Cables rise through a fixed steel tube in a robot's turning base and twist as it turns ±165°. Each end of the tube needs a lining that protects them.

- Tube bore 52 mm. Inside each end is a groove, 53 mm in diameter, from 8.8 to 12.8 mm below the end face.
- A shaft seal with a 60 mm bore is later slid over the tube with the lining already in place. The tube is 60 mm outside, and its upper end tapers to 57.5 mm to lead the seal's lip on.
- The cables need a clear way of at least 45 mm.
- It must stay in at 0 °C, with the cables dragging on it, and be fitted without screws or glue.
- Two per robot: 800 a year.

Cables that twist over a steel edge will chafe, so the lining is acetal, which is slippery and turns cleanly. At 800 a year turning from tube needs no mould.

The 47 mm bore leaves a 2.5 mm wall in the tube. The head is 56 mm across, so that the 60 mm seal slides over it: until it is stretched, the seal's lip is 1 to 2 mm smaller than its shaft, and a 59 mm head, 1.5 mm wider than the tube's tapered end, could fold or cut it. The mouth is rounded to 3.5 mm, to suit the head's 4.5 mm wall.

The body is 52.1 mm, a 0.1 mm press fit. From 20 to 0 °C acetal shrinks about 0.1 mm more than steel over this diameter, and the grip is gone. A barb of 52.7 mm therefore springs into the groove. Its square back lies 9 mm under the head, 0.2 mm past the groove's edge, and its front is tapered to ease it in.

The model, in build123d:

```python
"""Tube bush. It is pressed in until its barb springs into the tube's groove, which keeps it when the cold slackens its fit."""

import math
from build123d import *

EDGE = 0.5  # chamfer on turned edges
X, Y, Z = Vector(1, 0, 0), Vector(0, 1, 0), Vector(0, 0, 1)
ORIGIN = (0, 0, 0)


def facing(at, out):
    """The plane through a point, with its z along out."""
    return Plane(Vector(at), x_dir=Y if abs(out.X) > 0.9 else X, z_dir=out)


def closed(turns):
    """A face from its turns: each is a point or the three points of an arc, and straight lines join them."""
    edges = []
    for turn, after in zip(turns, turns[1:] + turns[:1]):
        if len(turn) == 3:
            edges.append(Edge.make_three_point_arc(*turn))
        if (after[0] - turn[-1]).length > 1e-6:
            edges.append(Edge.make_line(turn[-1], after[0]))
    face = Face(Wire(edges))
    return face if face.normal_at().Z > 0 else -face


def outline(corners):
    """A polygon through corners (x, y) or (x, y, radius)."""
    points, turns = [Vector(c[0], c[1]) for c in corners], []
    for k, (corner, p) in enumerate(zip(corners, points)):
        r = corner[2] if len(corner) > 2 else 0
        a, b = (points[k - 1] - p).normalized(), (points[(k + 1) % len(points)] - p).normalized()
        half = math.radians(a.get_angle(b)) / 2
        turns.append([p + a * (r / math.tan(half)), p + (a + b).normalized() * (r / math.sin(half) - r), p + b * (r / math.tan(half))] if r else [p])
    return closed(turns)


def spun(profile, at=ORIGIN, axis=Z):
    """A profile of corners (r, height) or (r, height, radius), revolved about an axis."""
    with BuildPart() as part:
        revolve(Plane.XZ * outline(profile), Axis.Z)
    return facing(at, axis) * part.part


def contour(steps, way):
    """Corners (r, z) along steps (diameter, from, to), each outer corner chamfered. way: 1 on a shaft, -1 in a bore. A gap between steps is a cone."""
    corners = []
    for k, (d, z0, z1) in enumerate(steps):
        for z, inward, other in ((z0, 1, steps[k - 1] if k else None), (z1, -1, steps[k + 1] if k + 1 < len(steps) else None)):
            rise = 2 * EDGE if other is None else way * (d - other[0]) / 2 if z in other[1:] else 0
            edge = min(EDGE, rise / 2)
            corners += [(d / 2 - way * edge, z), (d / 2, z + inward * edge)][::inward] if rise > 0 else [(d / 2, z)]
    return corners


CABLE_TUBE_D = 60
CABLE_TUBE_BORE = 52
BARB_D, BARB_BACK, BARB_LAND = CABLE_TUBE_BORE + 0.7, 9, 1  # on the bush in each end of the tube; its back is measured from the bush's head
TUBE_BUSH = ([(CABLE_TUBE_BORE + 0.1, -12, 0), (CABLE_TUBE_D - 4, 0, 6)], [(47, -12, 6)], 3.5)  # outside, bore, radius of the mouth; the head is narrower than the tube's tapered end, so that it spares the seal's lip
TUBE_BUSH_D, TUBE_BUSH_TIP, _ = TUBE_BUSH[0][0]
BARB = [(TUBE_BUSH_D / 2, TUBE_BUSH_TIP + EDGE), (BARB_D / 2, -BARB_BACK - BARB_LAND), (BARB_D / 2, -BARB_BACK), (TUBE_BUSH_D / 2, -BARB_BACK)]


def bell_mouthed(outside, inside, mouth):
    """A bush whose upper mouth is rounded, so that cables slide over it."""
    *bore, (r, _), (_, top) = contour(inside, -1)
    return spun([*contour(outside, 1), (r, top, mouth), *bore[::-1]])


with BuildPart() as part:
    add([bell_mouthed(*TUBE_BUSH), spun(BARB)])

result = part.part
```
